- Lower half of the clamp that holds a drone's motor on its arm.
- Datum: the rotor's axis where it crosses the arm's; x outward, z down.
- The arm is a 45 mm tube ending at x = −24. Motor leads leave its open end and turn up.
- Above lies the motor mount. Four M5 bolts at x = ±24, y = ±29 run in 8 mm metal sleeves that end at z = 21, with 12 mm washers below.
- Another M5 bolt crosses the tube at x = −65, in an 8 mm sleeve that ends at z = 29.
- An end cover closes the outer end at x = 31, with a 2.9 mm tapping screw at z = 19.
- The motor lifts with 285 N.
- Outdoor use, washed down.
- 4,000 a year.

The motor tries to lift the mount off the tube, and the cap holds it down like a strap. Between clamp ends at x = −74 and −24, the outer end takes 285 × 74 / 50 = 422 N. Half of that on each side, over just 20 mm of the 3.5 mm wall, is 3 MPa, so moulded glass-filled nylon is enough.

Nylon creeps under bolt load, so the sleeves must end up carrying the bolts. The ears reach z = 21.2: the bolts draw the halves 0.2 mm on to the tube, then bear on metal. Beside the tube the split stays open; beyond its end, two raised heels meet the mount, so the cap can't tip.

Round the heels the split is still 1 mm open, and wash water gets in. Without a drain it would stand in the half round 2 mm deep, as high as the tube's wall, and then run into the tube. So a 5 mm hole goes through the lowest line, at x = 0, y = 0; it lies along the pull, so a pin in the mould forms it.

The walls are 3 to 3.5 mm. The end wall thickens to 5.8 mm only at the cover's screw, two screw diameters. Ribs tie the ears to the half round. Holes across the pull, and the cross sleeve's fit, are drilled.

The model, in CadQuery:

```python
"""Mount cap."""

from math import radians, sqrt, tan
import cadquery as cq

DRAFT = 1
COVE, RIB_COVE = 1.25, 0.75  # inside corners: at the ears, their ribs and the end wall, and at the ring on the collar's end
SPLIT = 0.5  # each clamp half ends this far from the tube's middle
TUBE_D = 45
MOUNT_H, MOUNT_W, MOUNT_WALL, MOUNT_BACK, MOUNT_FRONT, COLLAR_X = 31, 36, 3, -46, 31, -74
THROUGH_BOLT_X = -65
MOTOR_BOLT, MOTOR_SLEEVE, CROSS_SLEEVE = (24, 29), (8, 5.3, 52), (8, 5.3, 58)  # metal sleeves round the bolts
CLAMP_DRAW = 0.2  # the bolts squeeze the halves so far on to the tube, and then bear on their sleeves
CAP_EAR = MOTOR_SLEEVE[2] + CLAMP_DRAW - MOUNT_H
COVER_SCREW_Z = 19
CAP_DRAIN_D = 5  # at its narrow end; it lets wash water out before it reaches the tube's bore


def lean(depth, angle=DRAFT):
    return abs(depth) * tan(radians(angle))


def four(x, y):
    return [(x, y), (-x, y), (-x, -y), (x, -y)]


def cones(d, start, end, draft, at=((0, 0),)):
    """Upright cones, d wide at their start; they narrow by the draft."""
    cone = cq.Solid.makeCone(
        d / 2, d / 2 - lean(end - start, draft), abs(end - start), cq.Vector(0, 0, start), cq.Vector(0, 0, end - start)
    )
    return cq.Workplane("XY").pushPoints(list(at)).eachpoint(lambda loc: cone.moved(loc))


def inside_corners(body):
    """The edges at which two faces meet in a notch."""
    shape = body.val()

    def is_notch(edge):
        faces = [face for face in shape.Faces() if any(edge.isSame(other) for other in face.Edges())]
        middle = edge.positionAt(0.5)
        step = faces[0].normalAt(middle) - faces[-1].normalAt(middle)
        return step.Length > 0.5 and shape.isInside(middle + step * 0.02)

    return body.edges().filter(is_notch)


MOUNT_OUTLINE = [
    (MOUNT_FRONT, MOUNT_W),
    (-MOUNT_FRONT, MOUNT_W),
    (MOUNT_BACK, TUBE_D / 2 + 6),
    (MOUNT_BACK, -TUBE_D / 2 - 6),
    (-MOUNT_FRONT, -MOUNT_W),
    (MOUNT_FRONT, -MOUNT_W),
]
BOLT_PAD_H = (CROSS_SLEEVE[2] + CLAMP_DRAW) / 2
HEEL_BOLTS = [MOTOR_BOLT, (MOTOR_BOLT[0], -MOTOR_BOLT[1])]  # beyond the tube's end the halves stand on each other; along the tube their split stays open
SCREW_WALL = 5.8  # two diameters of a cover's screw
CAP_WALL_X = MOUNT_FRONT - SCREW_WALL


def tube_collar(end):
    """Half of the clamp round the arm tube, with a pad for the bolt through it."""
    collar = (
        cq.Workplane("YZ", origin=(COLLAR_X - 1, 0, 0))
        .circle((TUBE_D + 7) / 2)
        .extrude(end + 1 - (COLLAR_X - 1))
        .union(cq.Workplane("YZ", origin=(COLLAR_X - 1, 0, 0)).circle((TUBE_D + 12) / 2).extrude(3.9))
    )
    collar = inside_corners(collar).fillet(RIB_COVE)
    half = (
        cq.Workplane("XY", origin=((end + COLLAR_X) / 2, 0, SPLIT))
        .rect(end - COLLAR_X, 80)
        .extrude(MOUNT_H - SPLIT, taper=DRAFT)
    )
    return collar.intersect(half).union(cones(14, TUBE_D / 2 - 2, BOLT_PAD_H, 2, [(THROUGH_BOLT_X, 0)]))


def cap_room():
    """The end wall is thick only at the cover's screw."""
    inside = (
        cq.Workplane("XY", origin=(MOUNT_FRONT - MOUNT_WALL - 100, 0, 0))
        .rect(200, 80)
        .extrude(MOUNT_H, taper=DRAFT)
    )
    screw_wall = (
        cq.Workplane(cq.Plane((CAP_WALL_X + SCREW_WALL / 2, 0, MOUNT_H), (1, 0, 0), (0, 0, -1)))
        .rect(SCREW_WALL + 2 * lean(MOUNT_H), 6.6 + 2 * lean(MOUNT_H))
        .extrude(MOUNT_H, taper=DRAFT)
    )
    return (
        cq.Workplane("YZ", origin=(COLLAR_X - 40, 0, 0))
        .circle(TUBE_D / 2)
        .extrude(MOUNT_FRONT - (COLLAR_X - 40))
        .intersect(inside)
        .edges("%ELLIPSE")
        .fillet(COVE)
        .cut(screw_wall)
    )


def mount_cap_moulding():
    """z runs down from the arm's axis."""
    r, side, top = (TUBE_D + 7) / 2, MOUNT_W + 3, SPLIT + MOUNT_WALL
    y = sqrt(r**2 - top**2)
    ribs = (
        cq.Workplane("XY", origin=(0, 0, SPLIT))
        .pushPoints([(-MOTOR_BOLT[0], 0), (MOTOR_BOLT[0], 0)])
        .rect(6, 2 * MOTOR_BOLT[1])
        .extrude(CAP_EAR - SPLIT, taper=2)
    )
    body = (
        cq.Workplane("YZ", origin=(MOUNT_BACK - 2, 0, 0))
        .moveTo(-side, SPLIT)
        .lineTo(side, SPLIT)
        .lineTo(side, top)
        .lineTo(y, top)
        .threePointArc((0, r), (-y, top))
        .lineTo(-side, top)
        .close()
        .extrude(MOUNT_FRONT - MOUNT_BACK + 4)
        .union(cones(13.6, SPLIT, CAP_EAR, DRAFT, four(*MOTOR_BOLT)))
        .union(ribs)
    )
    body = inside_corners(body).fillet(COVE)
    outline = cq.Sketch().polygon([*MOUNT_OUTLINE, MOUNT_OUTLINE[0]]).vertices().fillet(5)
    block = cq.Workplane("XY", origin=(0, 0, SPLIT)).placeSketch(outline).extrude(MOUNT_H - SPLIT, taper=DRAFT)
    return (
        body.intersect(block)
        .union(tube_collar(MOUNT_BACK + 4))
        .union(cones(12.4, SPLIT, 0, 5, HEEL_BOLTS))
        .cut(cap_room())
        .cut(cones(MOTOR_SLEEVE[0] + 0.6, 0, CAP_EAR + 1, 0.6, four(*MOTOR_BOLT)))
        .cut(cones(CAP_DRAIN_D + 0.2, TUBE_D / 2 - 1, MOUNT_H, DRAFT))  # through the half round's lowest line
    )


cover_hole = cq.Workplane("YZ", origin=(MOUNT_FRONT, 0, COVER_SCREW_Z)).circle(2.4 / 2).extrude(-9)
cross_hole = (
    cq.Workplane("XY", origin=(THROUGH_BOLT_X, 0, BOLT_PAD_H - 10))
    .circle((CROSS_SLEEVE[0] + 0.1) / 2)
    .extrude(11)
)

result = mount_cap_moulding().cut(cover_hole).cut(cross_hole)
```
